This cover closes the top of a battery robot that works in grain dust. Datum: x across, y aft from the motors' line, z up from the floor. It sits on a chassis rim at z 194 with corners (0,-281), (±66,-276), (±107,-196), (±114,-79), (±256,-44), (±280,0), (±256,44), (±124,77), (±128,144), (±53,228), (±53,247), (0,254), over a 3 mm foam ring to be squeezed to 2. M4 screws come up through chassis posts to joints at (0,-236,228), (±41,-205,241), (±69,-129,246), (±125,-42,200), (±125,42,200), (±262.5,0,200), (±89,116,252), (±32,189,250). Beneath stand motors 58 across at x ±210, up to z 258, and a central battery, 140 x 170, up to z 276, which lifts straight out under a flush lid 10 deep. A handle seated at z 256 on M4 screws at (±73.5,171.4), (±70.9,188.2) pulls with 220 N. A camera looks forward at z 261, on a plate screwed up against bosses at (±24,-192,249). A 16 mm power switch stands at (0,193,283). Round the nose, ahead of y -196, a glued light guide takes the place of the cover's wall from z 196 to 207.5. Behind the lid lie a rear light, whose lead goes down at (-75,123.5), and a rear panel, screwed from inside at (±24.3,157) over a well with its floor at z 260. Antennas inside must work. Yearly need: 300.

The antennas rule out metal, and 300 a year with this many bosses suits a moulding. I use PC-ABS with 3 mm walls and draft toward the seam.

The lower edge lies at z 196, so the foam closes to 2 mm. Ahead of y -196 the wall stops at z 207.6, and there the light guide's lower edge presses the foam; without the guide the nose is open to dust. Each of the fifteen screw joints has a boss, 9.4 across at its tip, cored for a headed heat-set insert. The chassis post bears on the insert's head, so the screw can't draw the insert out.

Round towers rise over the motors to z 264 and leave 3 mm above them. In the roof a recess 10 deep takes the lid, and a hatch of about 156 x 228 in its floor lets the battery through. Four bosses there take magnets, and a pocket in the front wall takes the lid's toe. The pocket is cored from below and so opens into the hull: a plate of 25.6 x 12.8 x 1, glued over its mouth at z 268, must shut out the dust.

A raked hood at the nose has a rebated opening for the camera's window, formed by a slide in the mould. The handle stands on sunken seats at z 256, with clearance holes for screws from inside.

The model, in build123d:

```python
"""Upper shell."""

import math
from functools import cache
from build123d import *

TRACK = 420
LEFT, RIGHT = -1, 1
SIDES = (LEFT, RIGHT)
WALL = 3
SEAM_Z = 196
SHOULDER_Z = 204
ARM_TOP_Z = 221
BAND_INSET, DRAFT, BOSS_DRAFT, BOSS_R = 0.4, 1, 0.6, 4.7
ARM_RAKE, ARM_RISE, LEDGE_TOP = 0.06, 0.02, 228  # the arm's top climbs toward the tail and toward the hull
ARM_TOP_INSETS = (16, 16, 16, 14, 15, 15, 11, 18, 18, 9, 14)  # of each edge of the rim, at LEDGE_TOP
NOSE = [(0, -281, 400), (66, -276, 34), (107, -196, 25)]
HIP, WAIST = (128, 144, 70), (53, 227.5)
ARM_CORNER, ARM_TIP, ARM_SPREAD, ARM_ROOT_R = (256, 44), 280, 0.25, 22
HULL = [*NOSE, HIP, (*WAIST, 30), (0, 235, 150)]
TAIL = [(*WAIST, 8), (53, 247, 10), (0, 254, 150)]
SIDE_LEANS = (12, 14, 14.5, 19, 27)
ROOF, ROOF_RADII, ROOF_CROWN = [(-300, 213), (-174, 280), (-70, 293), (115, 299), (245, 269)], (120, 900, 450), 320
CHEEK = [(93, -127, 272), (101, -184, 229.5), (63, -268, 224)]
HOOD_TOP, HOOD_HALF, HOOD_FRONT, HOOD_RAKE, HOOD_LEAN, HOOD_CORNER, HOOD_BACK = 277, 39, -221, 22, 26, 9, -172
HOOD_BLENDS = [(-231, 2.5), (-221, 8), (-204, 8), (-188, 3)]  # y, and how far the blend at its foot reaches out
WINDOW, WINDOW_T, WINDOW_LAP = [(0, -27.5, 300), (47, -31, 2), (36, -6, 6)], 1.5, 2.5
TURRET_R, TURRET_TOP_R, TURRET_TOP, TURRET_CHAMFER, TURRET_BLEND, DISC_D, DISC_T = 44, 33, 264, 10, 4, 52, 1
BUTTON_Y, BUTTON_Z, BUTTON_D, BUTTON_BOSS_R, BUTTON_SEAT = 193, 283, 16, 14, 9
GUIDE_H = 11.5
GUIDE_END = -196
TAIL_RIBS, TAIL_RIB_W, TAIL_RIB_H = [(230.5, 66), (234.5, 54)], 2.6, 1.2  # y and length of each
ARM_BLEND, ARM_SEAM = 6, (121, 160)  # the seam along the arm's top: from, to
HULL_SCREWS = [(0, -236, 228), (41, -205, 241), (69, -129, 246), (125, -42, 200), (125, 42, 200), (262.5, 0, 200), (89, 116, 252), (32, 189, 250)]  # x, y, height of the joint
INSERT_HEAD = 1
DECK = 10  # under the roof
LID_FRONT = [(0, -162, 42), (130, -85, 0)]
LIGHT_LINE = [(130, 103, 0), (67.5, 128.5, 6), (56, 171, 9), (0, 181, 170)]
PANEL_RIM = (3.7, 7.5)
LID_SEAM_W = 1.2
LID_SEAM_DEEP = 0.5
LID_PIVOT = (0, -154, 282)
TOE_W = 20
TOE_DEPTHS = (4.2, 7.2)
TOE_RAKE = 10
TOE_PLAY = 0.2
TOE_POCKET = (TOE_W / 2 + 0.4, -160.5, -152.5)
TOE_POCKET_Z = 268
TOE_POCKET_WALL = 2.4
HATCH = [(50, -115, 12), (77, -92, 12), (78, 96, 12), (48, 113, 12)]
WELL_FRONT = (69, 123, 0)
WELL_Z = 260
PANEL_SCREW, LAMP_AT = (24.3, 157), (-75, 123.5, 277)
MAGNETS = [(20, -131, 277.5), (93, 96, 275.5)]
MAGNET_D = 12
MAGNET_T = 3
MAGNET_BOSS = 7.7
HANDLE = [(0, 237, 220), (53, 229, 9), (62, 171, 7), (84, 155, 7), (69, 251, 20), (0, 264, 240)]
FOOT_Z = 256
FOOT_END = 196
FOOT_SCREWS = [(73.5, 171.4), (70.9, 188.2)]
WALL_TIE = (59.3, 169.3, 266)
SHEET = 2
CAMERA_PLATE_Z = 247
CAMERA_BOSS = (24, -192)
DOWN = (Align.CENTER, Align.CENTER, Align.MAX)


def tan(degrees):
    return math.tan(math.radians(degrees))


def polar(radius, degrees):
    return radius * math.cos(math.radians(degrees)), radius * math.sin(math.radians(degrees))


def mirrored(points):
    """The points on both sides of the middle plane."""
    return [(side * x, *rest) for x, *rest in points for side in (SIDES if x else (RIGHT,))]


def profile(*points):
    """A half section (radius, height), to be revolved about z."""
    return Face(Wire.make_polygon([(r, 0, z) for r, z in points]))


def ring(corners, z=0, inset=0):
    """A closed outline through anticlockwise corners (x, y, radius), its edges moved in by inset (one number, or one for each edge)."""
    count = len(corners)
    insets = list(inset) if isinstance(inset, (list, tuple)) else [inset] * count
    points = [Vector(x, y, z) for x, y, _ in corners]
    ways = [(points[(k + 1) % count] - points[k]).normalized() for k in range(count)]
    bends = []
    for k, (_, _, radius) in enumerate(corners):
        before, after, a, b = ways[k - 1], ways[k], insets[k - 1], insets[k]
        turn = before.cross(after).Z
        corner = points[k] + (after * a - before * b) / turn
        radius = radius and max(radius - math.copysign(1, turn) * min(a, b), 0.6 * radius)
        half = math.radians(before.get_angle(after)) / 2
        middle = corner + (after - before).normalized() * radius * (1 / math.cos(half) - 1)
        bends.append((corner - before * radius * math.tan(half), middle, corner + after * radius * math.tan(half), radius))
    edges = []
    for k, (start, middle, end, radius) in enumerate(bends):
        edges += [Edge.make_three_point_arc(start, middle, end)] if radius else []
        edges.append(Edge.make_line(end, bends[(k + 1) % count][0]))
    return Wire(edges)


def plan(half, z=0, inset=0):
    """A symmetric outline from its right half; a list of insets runs along that half, with those of the edges that cross the middle at its ends."""
    whole = [*half, *((-x, y, r) for x, y, r in half[::-1] if x)]
    if isinstance(inset, (list, tuple)):
        front, back = (inset[:1] if half[0][0] else []), (inset[-1:] if half[-1][0] else [])
        along = inset[len(front) : len(inset) - len(back)]
        inset = [*along, *back, *along[::-1], *front]
    return ring(whole, z, inset)


def stack(half, *levels):
    """A solid through the outline at several (height, inset)."""
    return Solid.make_loft([plan(half, z, inset) for z, inset in levels], ruled=True)


def moved(inset, more):
    return [i + more for i in inset] if isinstance(inset, (list, tuple)) else inset + more


def drafted(half, low, high, inset=0, draft=DRAFT):
    """A prism on the outline that narrows upward by the draft; inset holds at the low end."""
    more = (high - low) * tan(draft)
    return stack(half, (low, inset), (high, moved(inset, more)))


def post(x, y, root, tip, radius, draft=DRAFT):
    """A round boss or core pin of that radius at its tip, wider toward its root."""
    foot = Plane((x, y, root), z_dir=(0, 0, tip - root))
    return Solid.make_cone(radius + abs(tip - root) * tan(draft), radius, abs(tip - root), foot)


def pin(x, y, start, end, diameter):
    return Solid.make_cylinder(diameter / 2, abs(end - start), Plane((x, y, min(start, end))))


def insert_core(x, y, mouth, end, size=4):
    """The tapered hole of a boss for a heat-set insert, cored to the height end."""
    mouth_r, length = (size + 1) / 2 + size * tan(BOSS_DRAFT), abs(end - mouth)
    points = [(0, 0), (mouth_r, 0), (mouth_r - length * tan(BOSS_DRAFT), length), (0, length)]
    return Plane((x, y, mouth), z_dir=(0, 0, end - mouth)).location * Solid.revolve(profile(*points), 360, Axis.Z)


def pilot_core(x, y, mouth, end):
    """The room for a 2.9 tapping screw."""
    return post(x, y, mouth, end, 1.2 - abs(end - mouth) * tan(BOSS_DRAFT), BOSS_DRAFT)


def rib(x0, x1, y0, y1, root, tip, draft=DRAFT):
    """A wall with those sizes at its tip, thicker toward its root."""
    corners = [(min(x0, x1), min(y0, y1), 0), (max(x0, x1), min(y0, y1), 0), (max(x0, x1), max(y0, y1), 0), (min(x0, x1), max(y0, y1), 0)]
    return Solid.make_loft([ring(corners, root, -abs(tip - root) * tan(draft)), ring(corners, tip)], ruled=True)


def block(x0, x1, y0, y1, z0, z1):
    return Solid.make_box(abs(x1 - x0), abs(y1 - y0), abs(z1 - z0), Plane((min(x0, x1), min(y0, y1), min(z0, z1))))


def both_sides(solid):
    return [solid, solid.mirror(Plane.YZ)]


def arm_root(way):
    """Where the arm's front (-1) or rear (1) edge meets the hull's side."""
    slope = (HIP[0] - NOSE[-1][0]) / (HIP[1] - NOSE[-1][1])
    y = way * (ARM_CORNER[1] + ARM_SPREAD * (ARM_CORNER[0] - HIP[0] + slope * HIP[1])) / (1 + way * ARM_SPREAD * slope)
    return HIP[0] + slope * (y - HIP[1]), y, ARM_ROOT_R


RIM = [*NOSE, arm_root(-1), (ARM_CORNER[0], -ARM_CORNER[1], 7), (ARM_TIP, 0, 14), (*ARM_CORNER, 7), arm_root(1), HIP, *TAIL]
RECESS = [*LID_FRONT, *LIGHT_LINE]
WELL = [WELL_FRONT, *LIGHT_LINE[2:]]


@cache
def sky(depth=0):
    """All that lies above the crowned roof, lowered by depth."""
    with BuildPart() as above:
        with BuildLine(Plane.YZ) as spine:
            FilletPolyline(*ROOF, radius=ROOF_RADII)
        rise = Vector(0, ROOF[1][0] - ROOF[0][0], ROOF[1][1] - ROOF[0][1])
        with BuildSketch(Plane((0, *ROOF[0]), x_dir=(1, 0, 0), z_dir=-rise)):
            Rectangle(280, 130)
            with Locations((0, -ROOF_CROWN)):
                Circle(ROOF_CROWN - depth, mode=Mode.SUBTRACT)
        sweep(path=spine.wire())
    return above.part.solid()


@cache
def hull_sides(wall=0):
    """The hull's leaning sides, from the shoulder up."""
    inset, z = BAND_INSET + 1.03 * wall, SHOULDER_Z - wall / 4
    return stack(HULL, (z, inset), (z + 104, [inset + 104 * tan(lean) for lean in SIDE_LEANS]))


def window_plane(depth=0):
    """The hood's raked front, x across and y up from its top edge."""
    return Plane((0, HOOD_FRONT, HOOD_TOP), x_dir=(1, 0, 0), z_dir=(0, *polar(1, 180 - HOOD_RAKE))).offset(-depth)


def window_room(outer, inner, inset):
    """The room on the window's outline between two depths behind the hood's front; it opens toward the nose."""
    flare = [inset - (inner - outer) * tan(angle) for angle in (HOOD_RAKE + 2 * DRAFT, DRAFT, DRAFT)]  # the sill is drafted for the mould's slide
    return window_plane().location * stack(WINDOW, (-inner, inset), (-outer, flare))


@cache
def hood(wall=0):
    low = 42
    corners = [(HOOD_HALF + low * tan(HOOD_LEAN), HOOD_TOP - low, 0), (HOOD_HALF, HOOD_TOP, HOOD_CORNER)]
    with BuildPart() as bulge:
        extrude(Face(Plane.XZ.offset(-HOOD_BACK).location * plan(corners, 0, wall)), 80, dir=(0, -1, 0))
        split(bisect_by=window_plane(wall), keep=Keep.BOTTOM)
        if not wall:
            fillet(faces().sort_by(Axis.Y)[0].edges().sort_by(Axis.Z)[1:], 3)
    return bulge.part.solid()


def hood_blend():
    """The hollow blend between the hood's right side and the roof; its edges lie a little under both."""
    down, sunk, sections = Vector(tan(HOOD_LEAN), 0, -1).normalized(), Vector(-0.15, 0, -0.15), []
    on_roof = lambda start, way: max((point for point, _ in sky().find_intersection_points(Axis(start, way))), key=lambda point: point.dot(way))
    for y, reach in HOOD_BLENDS:
        foot = on_roof((HOOD_HALF, y, HOOD_TOP), down)
        side, roof = foot - down * reach + sunk, on_roof(foot + Vector(reach, 0, 5), Vector(0, 0, -1)) + sunk
        sections.append(Wire([Edge.make_tangent_arc(side, down, roof), Edge.make_line(roof, foot + 10 * sunk), Edge.make_line(foot + 10 * sunk, side)]))
    return Solid.make_loft(sections)


def arm_plane(wall=0):
    """The right arm's top, about its motor's axis."""
    return Plane((TRACK / 2, 0, ARM_TOP_Z - wall), x_dir=(1, 0, -ARM_RISE), z_dir=(ARM_RISE, -ARM_RAKE, 1))


def arm_top(wall=0):
    """What lies under the right arm's top, with the round cap over its motor."""
    top, knee = TURRET_TOP - wall, TURRET_TOP - TURRET_CHAMFER - 0.4 * wall
    deck = arm_plane(wall)
    with BuildPart() as cap:
        with BuildSketch(Plane.XZ.shift_origin((TRACK / 2, 0, 0))) as half:
            Polygon((0, 210), (TURRET_R - wall, 210), (TURRET_R - wall - 1.5, knee), (TURRET_TOP_R - 0.4 * wall, top), (0, top), align=None)
            fillet(half.vertices().group_by(Axis.Y)[1], 3)
        revolve(axis=Axis((TRACK / 2, 0, 0), (0, 0, 1)))
        with Locations(deck):
            Box(240, 200, 40, align=DOWN)
        fillet(faces().filter_by(GeomType.CONE).sort_by(Axis.Z)[0].edges().filter_by(lambda edge: abs(deck.to_local_coords(edge @ 0.5).Z) < 0.01), TURRET_BLEND)
    return cap.part.solid()


def ledge(wall=0):
    """The chamfered edge of arms and tail, above the shoulder."""
    inset, z = BAND_INSET + 1.03 * wall, SHOULDER_Z - wall / 4
    return stack(RIM, (z, inset), (LEDGE_TOP - wall, moved(ARM_TOP_INSETS, 0.6 * wall)))


@cache
def shell_body(wall=0):
    """The upper shell as one solid; with wall, the room inside it."""
    inset, z = BAND_INSET + 1.03 * wall, SHOULDER_Z - wall / 4
    a, b, c = map(Vector, CHEEK)
    cheek = Plane(a, z_dir=(c - a).cross(b - a)).offset(-wall)
    cheek_cut = Solid.make_box(300, 300, 60, cheek).translate(-(cheek.x_dir + cheek.y_dir) * 150)
    over_arm = block(100, 290, -90, 90, 212, 280) - arm_top(wall)
    with BuildPart() as body:
        add([ledge(wall), *both_sides(post(TRACK / 2, 0, 208, 270, TURRET_R - wall - 0.5))])
        add(both_sides(over_arm), mode=Mode.SUBTRACT)
        add(stack(RIM, (SEAM_Z - wall, inset - BAND_INSET), (z, inset)))
        add(hull_sides(wall).cut(sky(wall), *both_sides(cheek_cut)))
        on_arm = lambda point: abs(arm_plane(wall).to_local_coords(Vector(abs(point.X), point.Y, point.Z)).Z) < 0.01
        fillet(edges().filter_by(lambda edge: on_arm(edge @ 0.5) and abs((edge @ 0.5).X) < HIP[0] and edge.length > 100), ARM_BLEND + wall)
        add([hood(wall), *([] if wall else both_sides(hood_blend())), post(0, BUTTON_Y, BUTTON_Z - 60, BUTTON_Z - wall, BUTTON_BOSS_R - wall, 8)])
        add(drafted(HANDLE, z - 1, FOOT_Z - wall, wall - 1) & rib(-100, 100, 100, FOOT_END - wall, z - 2, FOOT_Z))  # seats of the handle
        add(drafted(RECESS, 255, 310, 0.3 - wall, -DRAFT) & sky(DECK + wall), mode=Mode.SUBTRACT)
        add(drafted(WELL, WELL_Z - wall, 310, moved((0, PANEL_RIM[0], PANEL_RIM[0]), -wall), -DRAFT), mode=Mode.SUBTRACT)
        add(drafted(HANDLE, FOOT_Z - wall, 300, -0.4 - wall, -DRAFT), mode=Mode.SUBTRACT)
    return body.part.solid()


def nose_notch(grow=0):
    """Where the front light guide stands for the shell's wall."""
    return rib(-130, 130, -300, GUIDE_END + grow, SEAM_Z - 4, SEAM_Z + GUIDE_H + 0.1 + grow)


def toe_plane():
    """At the lid's tip, y rising aft along its toe."""
    return Plane(LID_PIVOT, x_dir=(1, 0, 0), z_dir=(0, *polar(1, 90 + TOE_RAKE)))


def toe_pocket():
    """The room for the lid's toe in the front wall of its recess, cored from below."""
    half, front, back = TOE_POCKET
    return rib(-half, half, front, back, TOE_POCKET_Z - 1, LID_PIVOT[2] - 2, 3) & toe_plane().location * block(-30, 30, -30, 30, -40, TOE_PLAY - TOE_DEPTHS[0])


def toe_box():
    half, front, back = TOE_POCKET
    return rib(-half - TOE_POCKET_WALL, half + TOE_POCKET_WALL, front - TOE_POCKET_WALL, back + TOE_POCKET_WALL, 300, TOE_POCKET_Z)


screws = mirrored(HULL_SCREWS)
bosses = [post(x, y, 300, z + INSERT_HEAD, BOSS_R, BOSS_DRAFT) - insert_core(x, y, z + INSERT_HEAD, 300) for x, y, z in screws]
bosses += [post(x, y, 280, CAMERA_PLATE_Z + SHEET, 3.1) - pilot_core(x, y, CAMERA_PLATE_Z + SHEET, 280) for x, y in mirrored([CAMERA_BOSS])]
bosses.append(toe_box())
bosses += [post(x, y, 300, z, 3.6) for x, y, z in mirrored([WALL_TIE])]  # where the deck's wall meets the handle's seat
with BuildPart() as shell:
    add(shell_body())
    add(shell_body(WALL).cut(*bosses, post(0, BUTTON_Y, 290, BUTTON_Z - BUTTON_SEAT, BUTTON_D / 2 + 2.5)), mode=Mode.SUBTRACT)
    add([post(x, y, z - 12, z - 0.2, MAGNET_BOSS) & sky(DECK + 1) for x, y, z in mirrored(MAGNETS)])
    for y, length in TAIL_RIBS:
        with BuildSketch(Plane.XY.offset(LEDGE_TOP)), Locations((0, y)):
            SlotOverall(length, TAIL_RIB_W)
        extrude(amount=TAIL_RIB_H, taper=20)
    add(both_sides(arm_plane().location * rib(*(x - TRACK / 2 for x in ARM_SEAM), -LID_SEAM_W / 2, LID_SEAM_W / 2, 1, -LID_SEAM_DEEP, 10)), mode=Mode.SUBTRACT)
    add([nose_notch(), window_room(-5, WINDOW_T, 0), drafted(HATCH, 262, 300, 0.2, -DRAFT), toe_pocket()], mode=Mode.SUBTRACT)
    holes = [window_room(0, WALL + 0.5, WINDOW_LAP), pin(0, BUTTON_Y, 262, 290, BUTTON_D + 0.2)]
    holes += [pin(x, y, z - MAGNET_T, z, MAGNET_D + 0.2) for x, y, z in mirrored(MAGNETS)]
    holes += [pin(x, y, FOOT_Z - 5, FOOT_Z + 1, 4.5) for x, y in mirrored(FOOT_SCREWS)]
    holes += [pin(x, y, WELL_Z - 5, WELL_Z + 1, 3.2) for x, y in mirrored([PANEL_SCREW])]
    holes.append(pin(*LAMP_AT[:2], LAMP_AT[2] - 8, LAMP_AT[2] + 2, 2.8))  # for the rear light's lead, sealed with silicone
    holes += [pin(side * TRACK / 2, 0, TURRET_TOP - DISC_T, 270, DISC_D + 1) for side in SIDES]
    add(holes, mode=Mode.SUBTRACT)

result = shell.part
```
